- Closes each end of a servo rotor's core, holds the sheets together and offers metal for balancing.
- It sits on the same 50.06 mm shaft seat as the core. Behind the core, 5 mm of that seat is left.
- The core carries magnets right up to its end faces, under a thin glass band 104.6 mm across.
- During assembly the stator, bored 106 mm, is lowered over the rotor. The magnets pull sideways, and the band must not scrape along the teeth.
- In service the plate turns at up to 3,000 rpm just beyond the stator's teeth, inside resin bored 106.2 mm, without touching.
- 10,000 a year.

The plate lies against the ends of the magnets, so a magnetic steel would lead flux from pole to pole past the stator. Stainless 304 doesn't.

Its outside diameter falls between two neighbours. At 105 mm it stands 0.2 mm proud of the band all round, so during assembly the plate touches the teeth first, not the glass. It still runs 0.6 mm clear of the resin.

The disc is blanked from 3.42 mm sheet, which fits the 5 mm of seat. A blanked hole isn't accurate enough for a press fit, so the bore is turned to 50.0 mm afterwards, 0.06 mm tight on the shaft. One edge of the bore has a 0.5 mm lead-in for pressing on. Both ends of the rotor take the same plate.

The model, in CadQuery:

```python
"""Balance plate."""

import cadquery as cq

LEAD_IN = 0.5
CORE_BORE = 50
PLATE_D, PLATE_T = 105, 3.42  # the plates stand 0.2 over the band, and keep it off the teeth as the rotor goes in

bore = CORE_BORE / 2

result = (
    cq.Workplane("XZ")
    .polyline([(bore, 0), (PLATE_D / 2, 0), (PLATE_D / 2, PLATE_T), (bore + LEAD_IN, PLATE_T), (bore, PLATE_T - LEAD_IN)])
    .close()
    .revolve(360, (0, 0, 0), (0, 1, 0))
)
```
